A lever is needed to turn a small servo's shaft into the pull of a pushrod. The shaft's upper end is z = 0. Its spline has 25 teeth, module 0.2, 30°, 4.96 mm over the tips and 4.26 mm at the roots; it runs down to z −2.8 and has a 0.3 mm chamfer on top. An M2 x 4 screw with a 4 mm head goes into the shaft's end and needs at least 2.5 mm of thread there. The thread starts under a countersink 0.3 mm deep and ends at z −3.6. The servo's housing starts at z −3.5.

The rods are 1.2 mm wire, hooked in at 7.5, 10 or 12.5 mm from the axis. They pull with 29 N at 10 mm in daily use. At stall the shaft gives 0.69 N m, whichever hole is used.

People fit it by hand, often more than once, and it mustn't feel loose on the spline. Outdoors, dry. One with each servo, 10,000 a year.

No play and a fit by hand pull against each other, and a slightly tapered socket settles it. Its tooth gaps are 0.03 mm tight at the floor and 0.03 mm loose at the mouth, so the arm starts easily and a thumb's push seats it.

It is injection moulded in PA6 with 30% glass, parted on the flat outer face, with 1° of draft. The socket is 2.6 mm deep, which keeps the hub 0.9 mm above the housing. A 1.1 mm web takes the screw's head and lets the screw 2.9 mm into the shaft. The countersink takes 0.3 mm of that, so 2.6 mm of thread holds, 0.1 mm more than needed. A 1.3 mm web would leave only 2.4 mm, 0.1 mm too little. With the socket's depth the web makes the hub 3.7 mm high.

The outer hole is the worst case: 0.69 N m / 12.5 mm = 55 N, acting 8.7 mm from the hub's edge. There the arm is 5.4 mm wide and 1.6 mm thick, so it sees 6 x 55 x 8.7 / (1.6 x 5.4²) = 62 MPa, against a yield of about 110. The rod holes are 1.3 mm, for 1.2 mm wire.

The model, in build123d:

```python
"""Arm, drawn upside down. Its flat outer face is z = 0; the socket takes the 25-tooth spline and opens towards +z. The shaft's end meets the socket's floor, at z = ARM_WEB."""

from collections import namedtuple
from math import acos, cos, pi, radians, sin, tan
from build123d import *

EDGE = 0.1
Gear = namedtuple("Gear", "teeth module shift tip thinned angle", defaults=[20])
SPLINE = Gear(25, 0.2, -0.6, 4.96, 0.01, 30)  # mini servo spline, 25 teeth on 5 mm
ROOT_ROUND = 0.3  # height of the rounded root, in modules
RUNNING_PLAY = 0.05
SPLINE_CHAMFER = 0.3
ARM_HUB_D, ARM_H, ARM_WEB, ARM_T, ARM_TIP_D, ARM_DRAFT = 7.6, 3.7, 1.1, 1.6, 3.8, 1  # a thicker web would cost the screw thread in the shaft
ARM_HOLES, ARM_HOLE_D, ARM_SCREW_HOLE_D, ARM_FILLET = (7.5, 10, 12.5), 1.3, 2.2, 0.6
ARM_GRIP = 0.03  # the socket's gaps are so much narrower than the spline's teeth at its floor, and as much wider at its mouth: a thumb's push
UNDER_FACE = (Align.CENTER, Align.CENTER, Align.MAX)


def polar(r, angle):
    return r * cos(angle), r * sin(angle)


def root_d(gear):
    return gear.module * (gear.teeth - 2.5 + 2 * gear.shift)


def flank(gear, foot, outer, thinned):
    """Radius and half angle of a tooth at five points of its involute, from the foot's radius to the outer diameter."""
    pressure = radians(gear.angle)
    base = gear.module * gear.teeth / 2 * cos(pressure)
    half = (pi / 2 + 2 * gear.shift * tan(pressure) - thinned / gear.module) / gear.teeth + tan(pressure) - pressure
    start = max(foot, base)
    radii = [start + (outer / 2 - start) * (k / 4) ** 1.5 for k in range(5)]
    return [(r, half - tan(acos(base / r)) + acos(base / r)) for r in radii]


def toothed(gear, inner=None, outer=None, thicker=0, root=ROOT_ROUND):
    """The face of a spur gear with rounded roots, and one tooth on +x."""
    inner, outer, pitch = inner or root_d(gear), outer or gear.tip, 2 * pi / gear.teeth
    foot = inner / 2 + root * gear.module
    side = flank(gear, foot, outer, gear.thinned - thicker)
    (start, wide), (tip, narrow) = side[0], side[-1]
    edges = []
    for middle in (k * pitch for k in range(gear.teeth)):
        for way in (-1, 1):
            edges.append(Edge.make_spline([Vector(polar(r, middle + way * a)) for r, a in side]))
            if start > foot + 1e-6:
                edges.append(Edge.make_line(polar(foot, middle + way * wide), polar(start, middle + way * wide)))
        edges.append(Edge.make_three_point_arc(*(polar(tip, middle + a) for a in (-narrow, 0, narrow))))
        edges.append(Edge.make_three_point_arc(polar(foot, middle + wide), polar(inner / 2, middle + pitch / 2), polar(foot, middle + pitch - wide)))
    face = Face(Wire(edges))
    return face if face.normal_at().Z > 0 else -face


floor, mouth = (Pos(0, 0, z) * toothed(SPLINE, root_d(SPLINE) + RUNNING_PLAY, SPLINE.tip + RUNNING_PLAY, play)
                for z, play in ((ARM_WEB, -ARM_GRIP), (ARM_H, ARM_GRIP)))
with BuildPart() as arm:
    with BuildSketch():
        Circle(ARM_HUB_D / 2)
    extrude(amount=ARM_H, taper=ARM_DRAFT)
    with BuildSketch():
        Polygon((0, -ARM_HUB_D / 2.5), (ARM_HOLES[-1], -ARM_TIP_D / 2), (ARM_HOLES[-1], ARM_TIP_D / 2), (0, ARM_HUB_D / 2.5), align=None)
        with Locations((ARM_HOLES[-1], 0)):
            Circle(ARM_TIP_D / 2)
    extrude(amount=ARM_T, taper=ARM_DRAFT)
    fillet(arm.edges(Select.NEW).filter_by(lambda edge: edge.center().Z > ARM_T / 4), ARM_FILLET)
    loft([floor, mouth], ruled=True, mode=Mode.SUBTRACT)
    with Locations((0, 0, ARM_H)):
        Cone(root_d(SPLINE) / 2 - EDGE, SPLINE.tip / 2 + EDGE, 2 * SPLINE_CHAMFER, align=UNDER_FACE, mode=Mode.SUBTRACT)
    Hole(ARM_SCREW_HOLE_D / 2)
    with Locations(*[(r, 0) for r in ARM_HOLES]):
        Hole(ARM_HOLE_D / 2)

result = arm.part
```
